The waist drive of a robot sits between two hip plates. A cover must close its belly side and dress the plates. Datum: the hip axis, x = 0 in the middle, y along the spine toward the head, z toward the back.

- The plates' outer faces are at x = ±119 mm, with M4 threads at (y, z) = (150, 92) and (204, 32).
- Screws with 10 mm heads sit in the plates at y = 176, z = -6, 12, 116 and 130. They must be tightened with the cover on.
- The drive and the frame between the plates reach down to z = -21. The plates' lower edges rise from z = -41 at y = 128 to -22 at y = 200.
- The thigh's upper end sweeps a radius of 106 mm round the hip axis, within x = ±103. Its front face, 82 mm from its centre line, swings up to 27 degrees from -z toward the head.
- The trunk's shells turn past at y = 226. Nothing may lie below z = -80.
- Mud, rain, and hands leaning on it.
- 20 a year.

The cover is a trough: two 3 mm side walls outside the plates, joined by a 3 mm floor under the drive. I sinter it in PA12 and paint it, since one shape with walls, floor and bosses at 20 a year suits no mould.

The walls stand 0.3 mm off the plates. The floor's underside is at z = -50, which leaves 26 mm under the frame and 6 mm under the plates. It begins near y = 128, clear of the thigh's swing, and the cover ends at y = 218, 8 mm before the turning trunk.

Two 15 mm holes in each wall let a key reach the lower pair of screws. The top edge stops at z = 110, below the heads of the upper pair, so those stay open without holes. Two M4 screws a side go through the wall into the plates. Each wall also has a round boss, 66 mm across and 8 mm high, with a shallow recess.

Three ribs stiffen the floor for a leaning hand. It spans 239 mm, and without them 200 N in the middle would bend its strip of PA12 (86 x 3 mm, E = 1700 MPa) by 43 mm even with stiff ends, so it would strike the frame after 26 mm. The ribs run across its inside, one near each free edge and one between, 4 mm thick, 15 mm high and from x = -105 to 105. They hold the bend to about 3 mm even with hinged ends, pass between the plates, stay 11 mm under the frame, and let water out past their ends.

The part in OpenSCAD (millimetres):

```openscad
// Pelvis cover.

$fn = 180;
eps = 0.01;

CLEAR_4 = 4.5;  // clearance hole of an M4 screw
WALL = 3;
WAIST_AT = 222;
J32_MOUNT = 34 + 6;
J32_PLATE_T = 12;  // the plate that the cartridge is screwed to
LEG_X = 107;  // inner faces and thickness of the shin and hip plates
LEG_T = 12;
LEG_OUT = LEG_X + LEG_T;
WAIST_PLATE_SCREWS = [-6, 12];
WAIST_PLATE_Y = WAIST_AT - J32_MOUNT - J32_PLATE_T / 2;
PELVIS_COVER = [[92, -22, 6], [132, -50, 0], [218, -50, 8], [218, 110, 8], [104, 110, 8], [92, 90, 8]];
PELVIS_BOSS = [128, 30];
PELVIS_BOSS_D = 66;
PELVIS_BOSS_H = 8;
PELVIS_SCREWS = [[150, 92], [204, 32]];
PELVIS_RIBS_Y = [134, 172, 210];
PELVIS_RIB = [105, 4, 15];  // the floor's ribs: half length, thickness and height

inside = LEG_OUT + 0.3;
low = PELVIS_COVER[1][1];

function xy(c) = [c[0], c[1]];
function unit(v) = v / norm(v);

// The points that round corner p, between corners a and b, to radius r.
function rounded(a, p, b, r, steps = 24) =
    r == 0 ? [p] :
    let (
        u = unit(a - p),
        v = unit(b - p),
        half = acos(u * v) / 2,
        centre = p + unit(u + v) * r / sin(half),
        from = p + u * r / tan(half) - centre,
        start = atan2(from[1], from[0])
    )
    [for (k = [0 : steps])
        let (angle = start + (180 - 2 * half) * k / steps)
        centre + r * [cos(angle), sin(angle)]];

// A convex, anticlockwise polygon; the third number rounds that corner.
module outline(corners) {
    n = len(corners);
    polygon([for (i = [0 : n - 1])
        each rounded(xy(corners[(i + n - 1) % n]), xy(corners[i]),
                     xy(corners[(i + 1) % n]), corners[i][2])]);
}

// On both sides, at x from the middle, with z pointing outwards.
module on_sides(x, at) {
    for (side = [0, 1])
        mirror([side, 0, 0])
            translate([x, at[0], at[1]])
                rotate([0, 90, 0])
                    children();
}

module shell() {
    difference() {
        rotate([90, 0, 90])
            linear_extrude(2 * (inside + WALL), center = true)
                outline(PELVIS_COVER);
        translate([-inside, 0, low + WALL])
            cube([2 * inside, 300, 200 - low - WALL]);
    }
}

module ribs() {
    half = PELVIS_RIB[0];
    thickness = PELVIS_RIB[1];
    height = PELVIS_RIB[2];
    for (y = PELVIS_RIBS_Y)  // they pass between the hip plates, and water runs out past their ends
        translate([-half, y - thickness / 2, low + WALL / 2])
            cube([2 * half, thickness, height + WALL / 2]);
}

module boss() {
    r = PELVIS_BOSS_D / 2;
    rotate_extrude()
        polygon([[0, -WALL / 2], [r, -WALL / 2], [r, 0],
                 [r - 5, PELVIS_BOSS_H], [0, PELVIS_BOSS_H]]);
}

difference() {
    union() {
        shell();
        ribs();
        on_sides(inside + WALL, PELVIS_BOSS)
            boss();
    }

    on_sides(inside + WALL + PELVIS_BOSS_H / 2, PELVIS_BOSS)
        cylinder(d = PELVIS_BOSS_D / 2, h = PELVIS_BOSS_H / 2 + eps);

    for (at = PELVIS_SCREWS)
        on_sides(inside - eps, at)
            cylinder(d = CLEAR_4, h = WALL + 2 * eps);

    for (z = WAIST_PLATE_SCREWS)  // the waist plate's screws go in here
        translate([0, WAIST_PLATE_Y, z])
            rotate([0, 90, 0])
                cylinder(d = 15, h = 2 * (inside + WALL + eps), center = true);
}
```
